- Housing for the battery of a classroom robot; it also carries the circuit board that closes it. 10,000 a year.
- Datum: the middle of the bottom; x along the length, y across, z up.
- Battery: two cells side by side, 68 x 37.2 x 18.6 mm. It must not shift, nor be touched by anything pushed in from outside. Pull-out tape holds it down on the floor.
- Board: 84.8 x 52.3 x 1.6 mm, its top flush with the rim. Four 2.2 mm tapping screws, 9.5 mm long, stand at x ±40, y ±24. A plug hangs 9 mm below the board at x 14, y 23.
- A charging socket 8.9 mm wide overhangs the rim at x -32 on the -y side, and must not bear on it.
- Mount: two 4.85 mm snap pins enter the -y side at x ±16, z 4. From the middle of a collar 5.9 mm wide and 1.6 mm thick they are 7.9 mm long; their 5.5 mm lips open along x. Other blocks should fit along that side at 16 mm spacing.
- Load: a finger presses with 10 N, 35 mm from the mounting side. Expect drops from a desk.
- Mould slides move only square to the pull.

Drops and lithium cells call for a tough shell, so I mould the tub in polycarbonate with 1.4 mm walls. Board and battery set the size: 88 x 55.5 x 22.5 mm, with 0.9 mm between cells and board.

The board rests in a rebate, on posts left in the four corners. Each post has a 1.85 mm pilot 9 mm deep, and is cored from below against sinking. Beside the pilot the corner stays about 3 mm thick, twice the wall, so a slight sink may show outside. A shallow notch in the rim clears the charging socket.

Five pin holes, 16 mm apart, run along one side; two carry the tub, and the other three take further blocks. A 1.4 mm wall couldn't hold a pin against the finger's load, so each hole runs on into a sleeve and grips over about 6 mm. All five are parallel and come from one slide.

Ribs 9 mm high locate the cells with 0.3 mm of play. One of them is a continuous wall behind the sleeves, so whatever enters a pin hole stops short of the battery. Rounded inner corners spare the polycarbonate from cracking.

CAD program (FreeCAD, mm):

```python
"""Tub."""

import math
import FreeCAD as App
import Part
from FreeCAD import Vector

PITCH = 8
BEAM_T, BEAM_W = 7.8, 7.4
HOLE_D, SEAT_D, SEAT_H, HOLE_LEAD = 4.9, 6.2, 0.8, (0.02, 0.2)  # pin hole, its counterbores and its lead-in
DRAFT = 0.6
SEAT_DRAFT = 4
SLOPE = math.tan(math.radians(DRAFT))
TUB_L, TUB_W, TUB_H, TUB_R, TUB_WALL, TUB_EDGE = 88, 55.5, 22.5, 4, 1.4, 0.5
TUB_FLOOR_R, TUB_CORNER_R, TUB_ROOT_R = TUB_WALL / 2, 1, 0.4  # inside: round the floor, beside the posts, and at the roots of ribs and sleeves
TUB_HOLES, TUB_HOLE_PITCH, TUB_HOLE_Z = 5, 2 * PITCH, 4
POST_X, POST_Y, POST_D, POST_PILOT_D, POST_CORE_D, POST_CORE_H = 40, 24, 4.8, 1.85, 3.2, 10.5  # pilot for ST2.2 in polycarbonate, and coring
BOARD_T = 1.6
CELL_D, PACK_L, PACK_Y, PACK_PLAY = 18.6, 68, 1, 0.3  # two 18650 cells in their sleeve
CRADLE_H, CRADLE_SIDE, CRADLE_END = 9, 9, 13  # ribs round them
USB_SIZE = (8.94, 3.2, 7.35)
CHARGE_AT, USB_PLAY = (-32, -TUB_W / 2 - 0.3), 0.2
FIT = 0.1


def outline(corners, z):
    """A closed wire at height z through square corners (x, y, radius)."""
    points = [Vector(x, y, z) for x, y, r in corners]
    rounds = []
    for k, (x, y, r) in enumerate(corners):
        p = points[k]
        back = (points[k - 1] - p).normalize()
        ahead = (points[(k + 1) % len(points)] - p).normalize()
        middle = p + (back + ahead) * (r * (1 - math.sqrt(0.5)))
        rounds.append((p + back * r, middle, p + ahead * r))
    edges = []
    for k, (start, middle, end) in enumerate(rounds):
        if corners[k][2] > 0:
            edges.append(Part.Arc(start, middle, end).toShape())
        edges.append(Part.LineSegment(end, rounds[(k + 1) % len(rounds)][0]).toShape())
    return Part.Wire(edges)


def drafted_block(length, width, radius, z, height):
    """A block with rounded corners from z to z + height, getting smaller on the way."""
    wires = []
    for level, inset in ((z, 0), (z + height, abs(height) * SLOPE)):
        x, y = length / 2 - inset, width / 2 - inset
        r = radius - inset if radius else 0
        wires.append(outline([(-x, -y, r), (x, -y, r), (x, y, r), (-x, y, r)], level))
    return Part.makeLoft(wires, True, True)


def room_outline(inset, z):
    """The room between the posts, inset from its size at the board's seat."""
    x = TUB_L / 2 - TUB_WALL - BOARD_T * SLOPE - inset
    y = TUB_W / 2 - TUB_WALL - BOARD_T * SLOPE - inset
    px, py = POST_X - POST_D / 2 - inset, POST_Y - POST_D / 2 - inset
    r, post_r = TUB_CORNER_R - inset, POST_D / 2 + inset
    return outline([(px, -y, r), (px, -py, post_r), (x, -py, r),
                    (x, py, r), (px, py, post_r), (px, y, r),
                    (-px, y, r), (-px, py, post_r), (-x, py, r),
                    (-x, -py, r), (-px, -py, post_r), (-px, -y, r)], z)


def mouth(depth, beyond=1):
    """A pin hole from a face at z = 0 down to depth, with its counterbore; it runs on above the face. It grips, so it has no draft."""
    points = [(0, -depth), (HOLE_D / 2, -depth), (HOLE_D / 2, -SEAT_H - HOLE_LEAD[1]), (HOLE_D / 2 + HOLE_LEAD[0], -SEAT_H), (SEAT_D / 2, -SEAT_H),
              (SEAT_D / 2 + (SEAT_H + beyond) * math.tan(math.radians(SEAT_DRAFT)), beyond), (0, beyond), (0, -depth)]
    profile = Part.Face(Part.makePolygon([Vector(x, 0, z) for x, z in points]))
    return profile.revolve(Vector(0, 0, 0), Vector(0, 0, 1), 360)


TUB_MOUTH_Y = -TUB_W / 2 + (TUB_H - TUB_HOLE_Z) * SLOPE


def tub_mouths():
    turn = App.Rotation(Vector(0, 0, 1), Vector(0, -1, 0))
    return [App.Placement(Vector((k - TUB_HOLES // 2) * TUB_HOLE_PITCH, TUB_MOUTH_Y, TUB_HOLE_Z), turn) for k in range(TUB_HOLES)]


def usb_relief():
    """A shallow notch in the rim, so that the charging socket never bears on it"""
    length, width, height = USB_SIZE[0], 4 * TUB_WALL, 2 * USB_PLAY + FIT
    return Part.makeBox(length, width, height, Vector(CHARGE_AT[0] - length / 2, CHARGE_AT[1] - width / 2, TUB_H - height / 2))


seat, grip = TUB_H - BOARD_T, BEAM_T - SEAT_H

tub = drafted_block(TUB_L, TUB_W, TUB_R, TUB_H, -TUB_H)
tub = tub.makeFillet(TUB_EDGE, [e for e in tub.Edges if e.CenterOfMass.z < FIT or e.CenterOfMass.z > TUB_H - FIT])
tub = tub.cut(drafted_block(TUB_L - 2 * TUB_WALL, TUB_W - 2 * TUB_WALL, TUB_R - TUB_WALL, TUB_H, -BOARD_T))

# the four corners stay, as posts for the board
room = Part.makeLoft([room_outline(0, seat), room_outline((seat - TUB_WALL) * SLOPE, TUB_WALL)], True, True)
tub = tub.cut(room).removeSplitter()
tub = tub.makeFillet(TUB_FLOOR_R, [e for e in tub.Edges if abs(e.CenterOfMass.z - TUB_WALL) < FIT])

depth = seat - POST_CORE_H - TUB_WALL
for x in (-POST_X, POST_X):
    for y in (-POST_Y, POST_Y):
        tub = tub.cut(Part.makeCone(POST_PILOT_D / 2 - depth * SLOPE, POST_PILOT_D / 2, depth, Vector(x, y, seat - depth)))
        tub = tub.cut(Part.makeCone(POST_CORE_D / 2, POST_CORE_D / 2 - POST_CORE_H * SLOPE, POST_CORE_H, Vector(x, y, 0)))

for end in tub_mouths():  # sleeves behind the pin holes
    x, y = end.Base.x, TUB_MOUTH_Y + 1
    left, right = Vector(x - BEAM_W / 2, y, TUB_HOLE_Z), Vector(x + BEAM_W / 2, y, TUB_HOLE_Z)
    arch = Part.Arc(left, Vector(x, y, TUB_HOLE_Z + BEAM_W / 2), right).toShape()
    foot = Part.makePolygon([right, Vector(x + BEAM_W / 2 + 0.1, y, 1), Vector(x - BEAM_W / 2 - 0.1, y, 1), left])
    sleeve = Part.Face(Part.Wire([arch] + foot.Edges)).extrude(Vector(0, grip - 1, 0))
    tub = tub.fuse(sleeve).removeSplitter()
    # where the sleeve meets the wall and the floor, without the lines along its sides
    roots = [e for e in tub.Edges
             if abs(e.CenterOfMass.x - x) < BEAM_W / 2 + 2 * FIT
             and y < e.CenterOfMass.y < TUB_MOUTH_Y + grip - FIT
             and e.CenterOfMass.z < PITCH
             and abs(e.CenterOfMass.z - TUB_HOLE_Z) > FIT]
    tub = tub.makeFillet(TUB_ROOT_R, roots)

# draft on the sleeves' ends
reach = POST_X - POST_D / 2 - 1
points = [(TUB_MOUTH_Y + grip, TUB_WALL), (TUB_MOUTH_Y + grip + 0.1, TUB_WALL), (TUB_MOUTH_Y + grip + 0.1, PITCH),
          (TUB_MOUTH_Y + grip - PITCH * SLOPE, PITCH), (TUB_MOUTH_Y + grip, TUB_WALL)]
wedge = Part.Face(Part.makePolygon([Vector(-reach, y, z) for y, z in points])).extrude(Vector(2 * reach, 0, 0))
tub = tub.cut(wedge).removeSplitter()

for end in tub_mouths():
    hole = mouth(grip + 0.05)
    hole.Placement = end
    tub = tub.cut(hole)

# ribs that hold the cells in place
ribs = []
for side in (-1, 1):
    for row in (-1, 1):
        rib = drafted_block(TUB_WALL, CRADLE_END, 0, TUB_WALL, CRADLE_H)
        ribs.append(rib.translated(Vector(side * (PACK_L / 2 + PACK_PLAY + TUB_WALL / 2), PACK_Y + row * CELL_D / 2, 0)))
rib_y = CELL_D + PACK_PLAY + TUB_WALL / 2
for k in range(TUB_HOLES - 1):
    rib = drafted_block(CRADLE_SIDE, TUB_WALL, 0, TUB_WALL, CRADLE_H)
    ribs.append(rib.translated(Vector((k - (TUB_HOLES - 2) / 2) * TUB_HOLE_PITCH, PACK_Y + rib_y, 0)))
# a wall behind the pin holes keeps all that goes into them off the cells
wall = drafted_block((TUB_HOLES - 1) * TUB_HOLE_PITCH + BEAM_W, TUB_WALL, 0, TUB_WALL, CRADLE_H)
ribs.append(wall.translated(Vector(0, PACK_Y - rib_y, 0)))
tub = tub.multiFuse(ribs).removeSplitter()
roots = [e for e in tub.Edges
         if abs(e.CenterOfMass.z - TUB_WALL) < FIT
         and abs(e.CenterOfMass.x) < reach
         and TUB_MOUTH_Y + grip + FIT < e.CenterOfMass.y < POST_Y - POST_D / 2]
tub = tub.makeFillet(TUB_ROOT_R, roots)

tub = tub.cut(usb_relief())

result = tub
Part.show(result)
```
